Please design the hinged cover over the dust bin of a low floor robot. It is the most visible face and gets knocked by chair legs. We need 60,000 a year.

Datum: middle of the hinge axis, y forward, z up.
- Hinge: forks at x = ±92 with slots 6.6 mm wide. Pins of 2 × 16 mm, knurled in the middle, turn freely in the forks, so the cover must hold them.
- Deck at z = 1.5. The panel ahead ends at y = 6.0, with its top at z = 5.5; finish flush with it. Only the top 0.5 mm of its edge is upright; below that it slopes back to y = 7.5 at z = 3.5, to leave room for the cover's swing.
- The opening is 255 mm wide, with side arcs of R228 and corners of R88. Its centre is at y = −54.3. The panel's outline lies 5.6 mm inside it all round; carry that line on.
- A channel from y = −4.3 to 8.7, 232 mm wide and down to z = −6.2, takes the hinge edge as the cover opens 95°.
- A magnetic push-push catch at y = −129.3 holds with 6 N on a steel disc, 8 × 0.5 mm, whose underside lies at z = 3.0. It releases when pressed 1 mm further.

The cover has to look like one surface with the panel, yet sink 1 mm at the catch. I mould it in PC, which takes knocks better than ABS and copies a polished cavity.

The plate is 2 mm thick. A rim about 1.6 mm thick hides the gap to the deck. Its lower edge is cut at 0.44°, the angle of 1 mm over 129.3 mm, so it clears the deck by almost nothing at the hinge and by 1.4 mm at the rear. Without this wedge the rim would land before the catch lets go.

The rim stops at the channel, so only the plate and its knuckles dip in. The hinge edge stays 0.5 mm short of the panel and is rounded by 0.6 mm.

Two knuckles, 6 mm wide, grip the pins in 1.988 mm holes. Two ribs, 190 mm long and 1.2 mm thick, stiffen the plate, and a shallow ring centres the steel disc.

Solid knuckles would be too thick for a show face: a block of 6 × 5.2 mm on the 2 mm plate would draw a sink mark into the polished top. So each has a window right through it between pin and plate, 2.8 mm wide and 1.3 mm high, cored by the slide that forms the pin's hole. It stands on two legs, 1.2 mm thick like the ribs, in front of and behind the window. 1.2 mm is left over the pin, and the knuckle still fills the fork's slot and grips the knurl over its full 6 mm width.

The part in FreeCAD (millimetres):

```python
"""Lid. The origin is on the floor under the robot's middle; the hinge axis, the brief's datum, lies at y = 54.3, z = 51.5."""

import math
import FreeCAD as App
import Part
from FreeCAD import Vector

PIN_TIGHT = 1.988
HALF, SIDE_R, CORNER_R = 150, 250, 110
CORNER = (math.sqrt(2 * (SIDE_R - CORNER_R) ** 2 - (SIDE_R - HALF) ** 2) - (SIDE_R - HALF)) / 2
HEIGHT = 57
DECK = 53
PANEL_INSET, PANEL_UNDER, SEAM = 28, 55, 60
HINGE_Y = 54.3
HINGE_Z = 51.5
HINGE_X = 92
KNUCKLE = 6
KNUCKLE_WINDOW = (2.8, 1.3)  # width and height of the opening between pin and plate
LID_EDGE = SEAM - 0.2
TROUGH = (116, 50, 63, 45.3)  # half width, rear, front and floor of the channel that the lid's edge dips into
CATCH_Y = -75
STRIKE = (8, 0.5)
CATCH_PRESS = 1
LID_PRESS = math.degrees(math.atan(CATCH_PRESS / (HINGE_Y - CATCH_Y)))

ORIGIN, X, Z = Vector(0, 0, 0), Vector(1, 0, 0), Vector(0, 0, 1)


def polar(r, angle, centre=(0, 0)):
    return centre[0] + r * math.cos(math.radians(angle)), centre[1] + r * math.sin(math.radians(angle))


def shape(*corners):
    """A polygon in (y, z); a third number rounds that corner."""
    points = [Vector(0, c[0], c[1]) for c in corners]
    bends = []
    for i, (corner, p) in enumerate(zip(corners, points)):
        if len(corner) > 2:
            r = corner[2]
            back = (points[i - 1] - p).normalize()
            ahead = (points[(i + 1) % len(points)] - p).normalize()
            half = back.getAngle(ahead) / 2
            middle = (back + ahead).normalize()
            reach = r / math.tan(half)
            bends.append((p + back * reach, p + middle * (r / math.sin(half) - r), p + ahead * reach))
        else:
            bends.append((p, p, p))
    edges = []
    for i, (start, middle, end) in enumerate(bends):
        if len(corners[i]) > 2:
            edges.append(Part.Arc(start, middle, end).toShape())
        edges.append(Part.LineSegment(end, bends[(i + 1) % len(bends)][0]).toShape())
    return Part.Face(Part.Wire(edges))


def outline(inset, z):
    """The robot's plan, set in."""
    joint = polar(SIDE_R - inset, math.degrees(math.atan2(CORNER, CORNER + SIDE_R - HALF)), (HALF - SIDE_R, 0))
    side = Part.Arc(Vector(joint[0], -joint[1], z), Vector(HALF - inset, 0, z), Vector(*joint, z)).toShape()
    corner = Part.Arc(
        Vector(*joint, z),
        Vector(*polar(CORNER_R - inset, 45, (CORNER, CORNER)), z),
        Vector(joint[1], joint[0], z),
    ).toShape()
    edges = [e.rotated(ORIGIN, Z, 90 * quarter) for quarter in range(4) for e in (side, corner)]
    return Part.Face(Part.Wire(edges))


def band(*profile):
    """A profile of (inset, z), swept round the plan: one solid for each side and corner."""
    joint = math.degrees(math.atan2(CORNER, CORNER + SIDE_R - HALF))
    solids = []
    for centre, radius, start, arc in (
        (Vector(HALF - SIDE_R, 0, 0), SIDE_R, -joint, 2 * joint),
        (Vector(CORNER, CORNER, 0), CORNER_R, joint, 90 - 2 * joint),
    ):
        section = shape(*[(radius - c[0], *c[1:]) for c in profile])
        section = section.rotated(ORIGIN, Z, start - 90).translated(centre)
        solid = section.revolve(centre, Z, arc)
        solids += [solid.rotated(ORIGIN, Z, 90 * quarter) for quarter in range(4)]
    return solids


def body(*profile):
    """The solid inside a profile of (inset, z) that runs from its bottom to its top."""
    inner = 40
    z0, z1 = profile[0][1], profile[-1][1]
    core = outline(inner, z0).extrude(Z * (z1 - z0))
    return core.multiFuse(band((inner, z0), *profile, (inner, z1))).removeSplitter()


def along_x(face, x0, x1):
    """A face in (y, z), extruded from x0 to x1."""
    return face.translated(X * x0).extrude(X * (x1 - x0))


def panel_disc():
    """Both panels before the seam parts them: a plate with a rounded edge and a rim that stands on the deck."""
    plate = body((PANEL_INSET, DECK), (PANEL_INSET + 0.1, HEIGHT, 1))
    return plate.cut(body((PANEL_INSET + 1.6, DECK), (PANEL_INSET + 1.65, PANEL_UNDER)))


def lid_relief():
    """Under the lid's rim and ribs: room to press it in and free the catch."""
    rise = lambda y: DECK + (HINGE_Y - y) * math.tan(math.radians(LID_PRESS))
    return along_x(shape((-HALF, DECK - 2), (TROUGH[1], DECK - 2), (TROUGH[1], rise(TROUGH[1])), (-HALF, rise(-HALF))), -HALF, HALF)


edge = LID_EDGE
lid = panel_disc().common(along_x(shape(
    (-HALF, DECK - 1), (TROUGH[1] - 0.1, DECK - 1), (TROUGH[1], PANEL_UNDER), (edge, PANEL_UNDER),
    (edge, HEIGHT, 0.6), (edge - 2, HEIGHT), (edge - 2, HEIGHT + 1), (-HALF, HEIGHT + 1),
), -HALF, HALF))

# ribs, the strike plate's seat and hinge knuckles
ribs = [Part.makeBox(190, 1.2, PANEL_UNDER - DECK - 0.2, Vector(-95, y - 0.6, DECK + 0.2)) for y in (-50, 36)]
seat_base = Vector(0, CATCH_Y, PANEL_UNDER - STRIKE[1])
seat = Part.makeCylinder((STRIKE[0] + 2.6) / 2, STRIKE[1], seat_base)
seat = seat.cut(Part.makeCylinder((STRIKE[0] + 0.2) / 2, STRIKE[1], seat_base))
lid = lid.multiFuse(ribs + [seat]).removeSplitter()
lid = lid.cut(lid_relief())

knuckle = along_x(shape(
    (HINGE_Y - 2.6, PANEL_UNDER), (HINGE_Y - 2.5, HINGE_Z - 2.5, 2.4),
    (HINGE_Y + 2.5, HINGE_Z - 2.5, 2.4), (HINGE_Y + 2.6, PANEL_UNDER),
), -KNUCKLE / 2, KNUCKLE / 2)
knuckle = knuckle.cut(Part.makeCylinder(PIN_TIGHT / 2, KNUCKLE + 2, Vector(-KNUCKLE / 2 - 1, HINGE_Y, HINGE_Z), X))
# the window leaves two thin legs on the plate, so that no sink mark shows on top
w, h = KNUCKLE_WINDOW
knuckle = knuckle.cut(along_x(shape(
    (HINGE_Y - w / 2, PANEL_UNDER + h), (HINGE_Y - w / 2, PANEL_UNDER - h, 0.5),
    (HINGE_Y + w / 2, PANEL_UNDER - h, 0.5), (HINGE_Y + w / 2, PANEL_UNDER + h),
), -KNUCKLE / 2 - 1, KNUCKLE / 2 + 1))
lid = lid.multiFuse([knuckle.translated(X * x) for x in (HINGE_X, -HINGE_X)]).removeSplitter()

result = lid
Part.show(result)
```
